A guard is needed over the top and back of a chip conveyor's head, where sprockets and scrapers turn.

Datum: the frame's back plane, the hood's lower edge and the middle. The hood's lower edge is 1,800 mm above the floor.

- Frame edge: upright for 397 mm, then sloping forward at 30 degrees from level, then level at 487 mm, ending 267 mm forward. Side covers stand 904 mm apart.
- Threads in the back: M8, 421 mm to either side, 40 and 340 mm up.
- Threads in the top: M6, 230 mm forward, in the middle and 300 mm to either side.
- Head shaft: 167 mm forward, 334 mm up. It is adjusted by 65 mm along a line rising 60 degrees toward the back.
- Its bearings have grease nipples, 427 mm to either side, pointing up that line. They are greased with the guard on.
- Two sprocket guards, hoops 40 mm wide round the sprockets, hang inside the sloping face, 362 mm to either side.
- Removable only with a tool, by one person.
- 60 a year.

One sheet covers back, slope and top, so no seam above the sprockets lets spray out. It is 3 mm S235, laser-cut and folded twice, by 60 and 30 degrees. At 903 mm wide it fits between the side covers with 0.5 mm on each side. The sprocket guards reach round the sprockets, so it slides on and off along the shaft's line of adjustment; it can't be lifted straight up. It weighs about 0.90 x 0.69 m x 3 mm x 7,850 kg/m³ = 15 kg without the sprocket guards, which one person can lift. The hood's lower edge is 1.8 m above the floor, so this takes a platform to stand on.

The sloping face lies square to the shaft's line of adjustment. A nipple therefore moves straight toward its hole or away from it, and one round 22 mm hole a side serves all 65 mm of travel. A grease gun's tube goes in through it.

Seven screws hold the cover, four in the back and three in the top. The two faces are at right angles, and folding shifts one against the other. The holes are therefore generous: 10 mm for M8 and 7.5 mm for M6. The sprocket guards are welded inside and come off with the cover.

CAD program (FreeCAD, mm):

```python
"""Top cover. Folded over the top and the back of the head; its origin is the lower edge of the back's outside, 3 behind the frame's back plane, and y runs backward."""

import FreeCAD as App
import Part
from FreeCAD import Vector
from math import atan2, cos, degrees, radians, sin, tan

SIDES = (-1, 1)
FOOT_Z, SLIDE_IN_H = 80, 400
RIM_Z = FOOT_Z + SLIDE_IN_H
HALF = 390
BEND_Y, BEND_R, SLOPE = 4580, 400, 60
COS, SIN = cos(radians(SLOPE)), sin(radians(SLOPE))
INCLINE_Y, INCLINE_Z = BEND_Y + BEND_R * SIN, RIM_Z + BEND_R * (1 - COS)
DISCHARGE_Z = 1800
AXIS_DEPTH = 137.5
HOOD_TO = 1900
HOOD_HIGH = 25
HOOD_HALF = 455
HOOD_BACK_Y = 6092
HOOD_Z = 2290
COVER_T = 3
POCKET_X = HOOD_HALF - COVER_T
FILLER_HOLES = (40, 340)
FILLER_X = (HALF + POCKET_X) / 2
LIP_SCREW = 6
LIP_SCREWS = (-300, 0, 300)
LIP_SCREW_Y = 5862
SLIDE_T = 12
NIPPLE_AT = (49, 25)
GREASE_HOLE = 22


def polar(r, angle, at=(0, 0)):
    return at[0] + r * cos(radians(angle)), at[1] + r * sin(radians(angle))


def bearing_of(a, b):
    return degrees(atan2(b[1] - a[1], b[0] - a[0]))


def shifted(a, b):
    return a[0] + b[0], a[1] + b[1]


def from_incline(along, high):
    return INCLINE_Y + along * COS - high * SIN, INCLINE_Z + along * SIN + high * COS


def hood_back(along, y=HOOD_BACK_Y):
    """Where a line square to the incline meets the hood's upright back."""
    return along, (INCLINE_Y + along * COS - y) / SIN


def hood_top(under, along=None, high=HOOD_HIGH):
    """Where a level so far under the hood's top meets its front, or its chamfer."""
    rise = HOOD_Z - under - INCLINE_Z
    return (along, (rise - along * SIN) / COS) if along else ((rise - high * COS) / SIN, high)


def outline(*corners):
    """A polygon; a third number rounds that corner."""
    points = [Vector(0, c[0], c[1]) for c in corners]
    bends = []
    for i, corner in enumerate(corners):
        point = points[i]
        if len(corner) == 2:
            bends.append((point,))
            continue
        radius = corner[2]
        before = (points[i - 1] - point).normalize()
        after = (points[(i + 1) % len(points)] - point).normalize()
        half = before.getAngle(after) / 2
        reach = radius / tan(half)
        middle = point + (before + after).normalize() * (radius / sin(half) - radius)
        bends.append((point + before * reach, middle, point + after * reach))
    edges = []
    for bend, following in zip(bends, bends[1:] + bends[:1]):
        if len(bend) == 3:
            edges.append(Part.Arc(*bend).toShape())
        edges.append(Part.LineSegment(bend[-1], following[0]).toShape())
    return Part.Face(Part.Wire(edges))


def folded(points, t, radius):
    """The section of a folded sheet: one face runs through the points, the metal lies to their left."""
    ways = [bearing_of(a, b) for a, b in zip(points, points[1:])]
    right, left = [points[0]], [polar(t, ways[0] + 90, points[0])]
    for point, before, after in zip(points[1:], ways, ways[1:]):
        turn = (after - before + 180) % 360 - 180
        right.append((*point, radius + t * (turn > 0)))
        left.append((*polar(t / cos(radians(turn / 2)), before + turn / 2 + 90, point), radius + t * (turn < 0)))
    return outline(*right, points[-1], polar(t, ways[-1] + 90, points[-1]), *left[::-1])


def drill(part, points, direction, d, depth):
    """Holes in the part, from the points along the direction."""
    return part.cut([Part.makeCylinder(d / 2, depth, point, direction) for point in points])


back = HOOD_BACK_Y + COVER_T
creases = [shifted(from_incline(*p), (-back, -DISCHARGE_Z)) for p in (hood_back(HOOD_TO, back), hood_top(0, HOOD_TO), polar(6, -SLOPE, hood_top(0)))]
half_width = POCKET_X - 0.5
section = folded([(0, 0), *creases], COVER_T, COVER_T)
cover = section.translated(Vector(-half_width, 0, 0)).extrude(Vector(2 * half_width, 0, 0))
cover = drill(cover, [Vector(s * FILLER_X, 0, z) for s in SIDES for z in FILLER_HOLES], Vector(0, -1, 0), 10, COVER_T)
cover = drill(cover, [Vector(x, LIP_SCREW_Y - back, HOOD_Z - DISCHARGE_Z) for x in LIP_SCREWS], Vector(0, 0, -1), LIP_SCREW + 1.5, COVER_T)
grease_at = shifted(from_incline(HOOD_TO, -AXIS_DEPTH), (-back, -DISCHARGE_Z))
cover = drill(cover, [Vector(s * (HALF + SLIDE_T + NIPPLE_AT[1]), *grease_at) for s in SIDES], Vector(0, -COS, -SIN), GREASE_HOLE, COVER_T)

result = cover
Part.show(result)
```
